This is the first gear on a small toy motor; it drives three planet gears. Measure from the end of the motor's front boss, along the shaft.

The shaft is 2 mm across, with a straight knurl 2.07 over its ridges from 0.4 to 2.5 mm. The planets are PA6, module 0.5, 12 teeth, 20 degree pressure angle, each tooth 0.04 mm thinner than standard at the pitch circle. Their centres lie 6 mm from the shaft's axis and their teeth run from 0.1 to 2.4 mm. A carrier plate turns at a different speed from 3.0 mm on, so stay clear of it.

The motor reaches 13,000 rpm unloaded, gives 0.7 mN m running and 3.7 at stall, and reverses often. The gears are greased once, for life. The gear has to stay on the shaft without glue. 50,000 a year.

With centres 6 mm apart and 12-tooth planets of module 0.5, the pinion must have 12 teeth as well. At stall each planet takes 3.7 / 3 / 3 = 0.41 N, so strength is no issue and a moulded plastic gear will do. I use acetal because it runs well against PA6 planets.

The bore is 1.98 mm, a light press on the shaft, and the knurl's ridges, 0.09 mm larger across than the bore, bite in to carry the reversals. That leaves 1.4 mm of wall under the tooth roots. A 0.3 mm chamfer starts the gear on the shaft.

The face is 2.4 mm wide. Set 0.1 mm off the boss, it covers the planets fully and ends 0.5 mm before the carrier plate. The gate is on that end face, and the gap gives its stub room. The teeth are thinned by 0.04 mm, as the planets' are, which makes 0.08 mm of backlash.

The part in build123d (millimetres):

```python
"""Motor pinion: z runs along the shaft, from the gear's face at the motor, 0.1 mm off the boss."""

import math
from functools import cache
from build123d import *

LEAD_IN = 0.3
PRESSURE_ANGLE = 20
PLANET_MODULE = 0.5
SUN_TEETH = 12
PINION_FACE = 2.4  # leaves room for its gate's stub
PINION_GRIP = 0.02
PLANET_BACKLASH = 0.08
MOTOR_SHAFT_D = 2
SIDES = (-1, 1)


def polar(radius, degrees):
    return radius * math.cos(math.radians(degrees)), radius * math.sin(math.radians(degrees))


def turned(points):
    """A solid of revolution about z through (radius, z) points."""
    with BuildPart() as solid:
        with BuildSketch(Plane.XZ):
            Polygon(*points, align=None)
        revolve(axis=Axis.Z)
    return solid.part


def flank(module, teeth, backlash, radius):
    """Half the angle, in degrees, that an involute tooth covers at a radius."""
    pressure = math.radians(PRESSURE_ANGLE)
    involute = lambda a: math.tan(a) - a
    roll = math.acos(min(1, module * teeth / 2 * math.cos(pressure) / radius))
    return math.degrees((math.pi / 2 - backlash / 2 / module) / teeth + involute(pressure) - involute(roll))


def toothed(teeth, root, points):
    """A gear's outline from three (radius, half angle) points of a flank."""
    left, right = ([polar(r, s * a) for r, a in points] for s in SIDES)
    with BuildSketch() as tooth:
        with BuildLine():
            ThreePointArc(*left)
            Line(left[-1], right[-1])
            ThreePointArc(*right)
            Polyline(right[0], polar(root - 0.3, points[0][1]), polar(root - 0.3, -points[0][1]), left[0])
        make_face()
    with BuildSketch() as outline:
        Circle(root)
        with PolarLocations(0, teeth):
            add(tooth.sketch)
    return outline.sketch


@cache
def spur(module, teeth, backlash, root=None, tip=None):
    pitch = module * teeth / 2
    root, tip = root or pitch - 1.25 * module, tip or pitch + module
    start = max(root - 0.1, pitch * math.cos(math.radians(PRESSURE_ANGLE)))
    return toothed(teeth, root, [(r, flank(module, teeth, backlash, r)) for r in (start, (start + tip) / 2, tip)])


teeth = SUN_TEETH
bore = MOTOR_SHAFT_D - PINION_GRIP
face = PINION_FACE

with BuildPart() as gear:
    extrude(spur(PLANET_MODULE, teeth, PLANET_BACKLASH), amount=face)
    add(turned([(0, 0), (bore / 2 + LEAD_IN, 0), (bore / 2, LEAD_IN), (bore / 2, face), (0, face)]), mode=Mode.SUBTRACT)

result = gear.part
```
